This is the window over a toy robot's lit eyes, and it should look dark when they are off. Take x across, y rearward and z up from the floor. It drops into an opening in the head, drawn along y: 76 mm wide at mid-height, from z = 67.6 to 122, with superellipse corners (exponent 4 above, 7.5 below) and a half width that grows 5% toward the top and shrinks 5% toward the bottom. The face is part of a sphere of radius 340 centred at y = 317.5, z = 63.0. An eye mask lies behind, opaque but for the ring-shaped slots that the eyes shine through, its front on a concentric sphere of radius 338.6, and the lens is bonded to its rim. Nothing may stand proud of the face. Children poke it, and the 200 g robot may fall on it from 0.9 m. 100,000 a year.

Between the mask and the face there is 1.4 mm. I use 1 mm for the lens and leave it 0.4 mm below the face, so that its edge lies behind the opening's rim and catches on nothing, save beside the trim strips. The face bulges by more than that, so a flat floor can still scratch the gloss. A strip meets the opening at each side, from z = 88.3 to 97.7, and the rim is cut away for it. Its face is level with the lens within 0.1 mm, across a gap of 0.1 to 0.8 mm. A fingernail can find the lens's edge there, so the bond must run right out to it.

Polycarbonate should take the poking and the fall without cracking. It is tinted in the mass, so the mask vanishes behind it until the eyes light.

Both faces are spheres about the same centre as the face, with radii of 339.6 and 338.6. The wall is therefore even, which keeps sink marks and distortion out of a polished surface. The back lies flat on the mask for bonding.

The outline follows the opening with 0.12 mm of play all round. The edge is straight along y, and at 1 mm deep it leaves the mould without draft. There are no clips or holes, since the bond holds it and any feature would show through.

The model, in FreeCAD:

```python
"""Face lens."""

import math
import FreeCAD as App
import Part
from FreeCAD import Vector

FACE = (38, 67.6, 122, 4, 7.5, 0.05)
FACE_Y, FACE_Z, FACE_R, FACE_TILT = -21, 95, 340, 5.4
FACE_CENTRE = Vector(0, FACE_Y + FACE_R * math.cos(math.radians(FACE_TILT)), FACE_Z - FACE_R * math.sin(math.radians(FACE_TILT)))
LENS_SUNK, LENS_T, LENS_PLAY = 0.4, 1, 0.12
MASK_FRONT = LENS_SUNK + LENS_T


def squircle(angle, full):
    """A point of the unit outline that runs from a circle (2) toward a square."""
    c, s = math.cos(angle), math.sin(angle)
    r = (abs(c) ** full + abs(s) ** full) ** (-1 / full)
    return r * c, r * s


def half_outline(half, z0, z1, above, below, widen, count=24):
    """x and z of the left half of an outline, from bottom to top, closer together in the corners."""
    turns = [math.pi * (k / count - 0.5) for k in range(count + 1)]
    points = [squircle(t + 0.06 * math.sin(4 * t), above if t > 0 else below) for t in turns]
    return [(half * u * (1 + widen * v), (z0 + z1) / 2 + (z1 - z0) / 2 * v) for u, v in points]


def grown(outline, by):
    return (outline[0] + by, outline[1] - by, outline[2] + by, *outline[3:])


def curve(points, start, end):
    """A cubic spline through the points, one unit of parameter apart, with set end directions."""
    spans = len(points) - 1
    first = points[0] + start * ((points[1] - points[0]).Length / 3)
    last = points[-1] - end * ((points[-1] - points[-2]).Length / 3)

    # The inner poles solve a tridiagonal system
    diagonal = [3.5] + [4.0] * (spans - 3) + [3.5]
    poles = [p * 6 for p in points[1:-1]]
    poles[0] = poles[0] - first * 1.5
    poles[-1] = poles[-1] - last * 1.5
    for i in range(1, len(poles)):
        poles[i] = poles[i] - poles[i - 1] * (1 / diagonal[i - 1])
        diagonal[i] -= 1 / diagonal[i - 1]
    poles[-1] = poles[-1] * (1 / diagonal[-1])
    for i in reversed(range(len(poles) - 1)):
        poles[i] = (poles[i] - poles[i + 1]) * (1 / diagonal[i])

    spline = Part.BSplineCurve()
    spline.buildFromPolesMultsKnots(
        [points[0], first, *poles, last, points[-1]],
        [4] + [1] * (spans - 1) + [4],
        [float(k) for k in range(spans + 1)],
        False,
        3,
    )
    return spline.toShape()


def closed(half):
    """A closed section from its left half."""
    out = Vector(1, 0, 0)
    back = Vector(-1, 0, 0)
    return Part.Wire([curve(half, out, back), curve([Vector(-p.x, p.y, p.z) for p in half[::-1]], back, out)])


def section(outline, y):
    return Part.Face(closed([Vector(x, y, z) for x, z in half_outline(*outline)]))


def behind_face(depth):
    return Part.makeSphere(FACE_R - depth, FACE_CENTRE)


def face_prism(by):
    return section(grown(FACE, by), FACE_Y - 10).extrude(Vector(0, 30, 0))


def face_plate(front, back):
    return face_prism(-LENS_PLAY).common(behind_face(front)).cut(behind_face(back))


result = face_plate(LENS_SUNK, MASK_FRONT)
Part.show(result)
```
